Design the turning base of the neck. It carries the servo that nods the head, and the pivot on which the head's post nods. Zero is the top of the collar on the vertical turning axis.

- Below: a bearing of 40 mm bore from z -7 to 0, and a servo horn facing up at z -7 with four M3 threads on a 14 mm circle. The collar does not turn.
- Nod servo: case 25 x 45 x 35 mm, output axis lateral at z 27, tail to the rear, a horn at each side. The case reaches 10 mm ahead of that axis. Each side has two M2 threads 31 mm behind it, at z 18 and 36, and the bus plug goes in on top, 23 mm behind it. A crank, 24 mm round the axis, turns on the horns; its cheeks are 43 mm apart inside.
- Head post: 19 mm wide, on a 5 x 36 mm pin at z 58, swinging 27 degrees each way.
- Head: it rolls 20 degrees each way, 76 mm above that pin. With the post upright, a hoop at its back lies 37 to 43 mm behind the turning axis; at full roll its lower corner comes down to z 63, 32 mm to the side.

The head and neck weigh 0.7 kg. At stall the nod servo gives 4.9 N m through a 24 mm lever. We build 20 a year for dry labs.

There is a journal below, a servo bay opening forward and two pivot cheeks above. However I laid a filament print, some of these would need supports, so it is sintered in PA12.

The journal fills the bearing, and a 58 mm plate starts 1 mm above the collar. Four horn screws go in from above through the empty bay, before the nod servo closes the way.

The bay has walls of 3.3 mm above and behind and of 2.5 and 2.7 mm at the sides, and 0.2 mm of play, and the servo slides in tail first from the front. It is 40.4 mm wide across the horns' direction, so it passes inside the crank's 43 mm.

The cheeks stand 19.6 mm apart, which leaves the post 0.3 mm at each side, and are 8.2 mm thick. At stall the lever pulls with 4.9 / 0.024 = 204 N. Over two pin holes that is 204 / (2 × 5 × 8.2) = 2.5 MPa. A wider wall at the nape, with two pockets that leave 3 mm in front, joins bay and cheeks behind.

The nape is stepped to let the head lean back. If it were as deep as the bay up to its top, 38.5 mm behind the turning axis, the hoop's corner would meet it at full roll once the head leans back about 8 degrees. At 27 degrees the corner is 37 × cos 27° + 5 × sin 27° = 35.2 mm behind the axis, so they would overlap by 3.3 mm. Above z 42 the nape therefore ends 34.5 mm behind the axis, which leaves the corner 0.7 mm. Its foot keeps the bay's depth, since the hoop comes no lower than z 58 + 5 × cos 27° - 43 × sin 27° = 42.9.

The part in CadQuery (millimetres):

```python
"""Neck turret."""

import cadquery as cq

PLAY = 0.2  # round a servo in its bay, each side
PRESS, PIN_PRESS = 0.08, 0.02  # on the diameter; a print strays further, so each bearing is also shut in between two shoulders
LEAD_IN = 0.6
GAP = 1  # between links that turn on each other
LEAD_HOLE = 11.5  # passes a bus plug of 10 x 4
SERVO_SCREW = dict(grip=2, clear=2.4, room=4.6)
HORN_SCREW = dict(grip=4.5, clear=3.4, room=6.4)

# Twist bearing
BEARING_BORE, BEARING_WIDTH, BEARING_RING = 40, 7, 43.5  # 6808

# Medium servo
SERVO_WIDTH, SERVO_HEAD, SERVO_TAIL = 25, 10, 35
SERVO_HALF, SERVO_FACE = 17.5, 20.5
SERVO_HORN, SERVO_CIRCLE = 20, 14
SERVO_MOUNT = (9, -31)
SERVO_SOCKET = -23

# Heights of the axes
NECK_CRANK = 27
NECK_PITCH = 58
POST_HALF = 9.5
EAR_OUT = 18


def both(half):
    """A half outline, and its mirror image about u = 0."""
    return [*half, *((-u, v) for u, v in half[::-1])]


def block(x0, x1, y0, y1, z0, z1):
    return cq.Workplane("XY", origin=(x0, y0, z0)).box(x1 - x0, y1 - y0, z1 - z0, centered=False)


def spun(profile, z=0):
    """Revolves corners (radius, z) about the z axis."""
    return cq.Workplane("XZ", origin=(0, 0, z)).polyline(profile).close().revolve(360, (0, 0, 0), (0, 1, 0))


def drill(body, places, reach, grip, clear, room):
    """Head room and clearance for a screw at each place."""
    head_room = places.circle(room / 2).extrude(reach)
    clearance = places.circle(clear / 2).extrude(-grip - 0.1)
    return body.cut(head_room).cut(clearance)


part = spun([(0, GAP), (29, GAP), (29, 8), (27, 10), (0, 10)])

# The block round the servo's tail
wall = 3.3
half = SERVO_WIDTH / 2 + PLAY
side = SERVO_FACE - 0.3
walls = block(
    -side, side,
    -4, SERVO_TAIL + PLAY + wall,
    NECK_CRANK - half - wall, NECK_CRANK + half + wall,
).edges("|X and >Y").fillet(3)
part = part.union(walls).union(block(-20, 20, -4, 30, 8, 14))

# the nape; the head's hoop comes down behind it
nape = (
    cq.Workplane("XZ", origin=(0, 22, 0))
    .polyline(both([(20, 8), (29, 14), (35, 46), (33, 57), (18, 62), (18, 42)]))
    .close()
    .extrude(-12.5)
)
nape = nape.edges("|Y").edges(cq.selectors.BoxSelector((-40, 20, 45.9), (40, 40, 46.1))).fillet(10)
nape = nape.edges("|Y").edges(cq.selectors.BoxSelector((-40, 20, 56.9), (40, 40, 57.1))).fillet(6)

# its foot, as deep as the bay
foot = (
    cq.Workplane("XZ", origin=(0, 34.5, 0))
    .polyline(both([(20, 8), (29, 14), (34.25, 42)]))
    .close()
    .extrude(-4)
)
part = part.union(nape).union(foot)

# Ears
ear = (
    cq.Workplane("YZ", origin=(POST_HALF + 0.3, 0, 0))
    .polyline([(-8, 42), (-12, 77), (14, 77), (30, 60), (30, 42)])
    .close()
    .extrude(EAR_OUT - POST_HALF - 0.3)
)
ear = ear.edges("|X").edges(">Z").edges(">Y").fillet(12)
ear = ear.edges("|X and <Y").fillet(11)
part = part.union(ear).union(ear.mirror("YZ"))

# A pressed inner ring's hub, and the shoulder that sets the gap
r, top = (BEARING_BORE + PRESS) / 2, BEARING_WIDTH
journal = spun(
    [
        (0, 0),
        (r - LEAD_IN, 0),
        (r, LEAD_IN),
        (r, top),
        (BEARING_RING / 2, top),
        (BEARING_RING / 2, top + GAP + 1),
        (0, top + GAP + 1),
    ],
    -top,
)
part = part.union(journal)

# Openings through the nape
opening = (
    cq.Workplane("XZ", origin=(0, 25, 0))
    .polyline([(21, 45), (32, 45), (31, 55), (21, 58)])
    .close()
    .extrude(-15)
)
opening = opening.edges(cq.selectors.NearestToPointSelector((31, 32.5, 55))).fillet(3)
opening = opening.edges("|Y and >X").fillet(2)
part = part.cut(opening).cut(opening.mirror("YZ"))

# The servo's pocket. It slides in tail first
slide = 20
horn = SERVO_HORN + 1.5
pocket = block(
    -SERVO_HALF - PLAY, SERVO_HALF,
    -SERVO_HEAD - PLAY - slide, SERVO_TAIL + PLAY,
    NECK_CRANK - half, NECK_CRANK + half,
)
horn_slot = (
    cq.Workplane("YZ")
    .center(-(slide + SERVO_HEAD) / 2, NECK_CRANK)
    .slot2D(slide + SERVO_HEAD + horn, horn)
    .extrude(SERVO_FACE + 0.3, both=True)
)
lead_hole = (
    cq.Workplane("XY", origin=(0, -SERVO_SOCKET, NECK_CRANK - half))
    .circle(LEAD_HOLE / 2)
    .extrude(2 * half + 22)
)
part = part.cut(pocket).cut(horn_slot).cut(lead_hole)

tail_places = cq.Workplane("YZ", origin=(SERVO_HALF + SERVO_SCREW["grip"], 0, 0)).pushPoints(
    [(-SERVO_MOUNT[1], NECK_CRANK + s * SERVO_MOUNT[0]) for s in (-1, 1)]
)
part = drill(part, tail_places, 22, **SERVO_SCREW)

# Pitch pin
pin = cq.Workplane("YZ").center(0, NECK_PITCH).circle((5 - PIN_PRESS) / 2).extrude(20, both=True)
part = part.cut(pin)

horn_places = cq.Workplane("XY", origin=(0, 0, HORN_SCREW["grip"] - BEARING_WIDTH)).polarArray(
    SERVO_CIRCLE / 2, 45, 360, 4
)
part = drill(part, horn_places, 50, **HORN_SCREW)

result = part
```
